On our conveyors the tail shaft's bearings slide in slots, and a jack screw on each side pushes them outward to tension the belts. I need the piece that the screw threads through. It stands on the outside of a stainless side plate.

The screw is M10 x 120 and runs parallel to the plate, 11 mm off its surface, at the height of the shaft. It pushes on the edge of the bearing's flange, which is 45 mm from the shaft's centre; the bearing travels 12 mm either way. The near face of the piece stands 130 mm from the shaft's middle position. A lock nut tightens against the far face. Belt tension puts 1,200 N on each screw. Dry hall, wiped clean. 80 a year.

The lug is a small block of 304, the same steel as the plate, so it welds without paint or rust trouble. It is laser-cut from 12 mm sheet, then drilled and tapped in a jig.

The screw pushes 11 mm above the weld, so the root sees 1,200 N × 11 mm = 13.2 Nm. The lug is 40 mm wide and 12 thick, which gives 40 × 12² / 6 = 960 mm³ and a stress of 14 N/mm². The 12 mm also make a thread of 1.2 diameters.

It stands 24 mm off the plate, which leaves 8 mm of metal above the M10 thread and a flat face for the lock nut. The far face is flush with the edge of a window in the plate, through which a spanner reaches the nut. It gets no weld: there is no corner for a fillet, and a bead over the flush edges could hold the nut off, as its corners reach down to 2 mm above the level of the plate's surface. A 4 mm fillet runs along the near face and the two ends. The near face takes the pull, 13.2 Nm / 12 mm = 1,100 N, on 40 × 2.8 = 112 mm² of weld, which is 10 N/mm². The two outer corners are rounded to 6 mm for wiping. With the bearing at the near end of its travel its flange is 57 mm from the middle position, so 73 mm stay free before the lug.

The part in build123d (millimetres):

```python
"""Jack lug."""

from build123d import *

Z = Vector(0, 0, 1)
CUT = Mode.SUBTRACT
LUG_T = 12
LUG_H = 24
LUG_W = 40


def boss(diameter, starts, way, length, mode=Mode.ADD):
    """Round bosses that run from each start along way."""
    add([Solid.make_cylinder(diameter / 2, length, Plane(start, z_dir=way)) for start in starts], mode=mode)


def drill(diameter, starts, way, depth):
    boss(diameter, starts, way, depth, CUT)


def plate(outline, thickness, plane=Plane.XY, mode=Mode.ADD):
    """Extrudes a polygon along the plane's normal; a third number at a corner is its radius."""
    face = Face(Wire.make_polygon([(p[0], p[1], 0) for p in outline]))
    for x, y, radius in (p for p in outline if len(p) > 2):
        face = face.fillet_2d(radius, [face.vertices().sort_by_distance((x, y, 0))[0]])
    extrude(plane * face, thickness, dir=plane.z_dir, mode=mode)


with BuildPart() as lug:
    plate([(-LUG_W / 2, 0), (LUG_W / 2, 0), (LUG_W / 2, LUG_H, 6), (-LUG_W / 2, LUG_H, 6)], LUG_T)
    drill(10, [(0, LUG_H / 2 - 1, 0)], Z, LUG_T)  # M10

result = lug.part
```
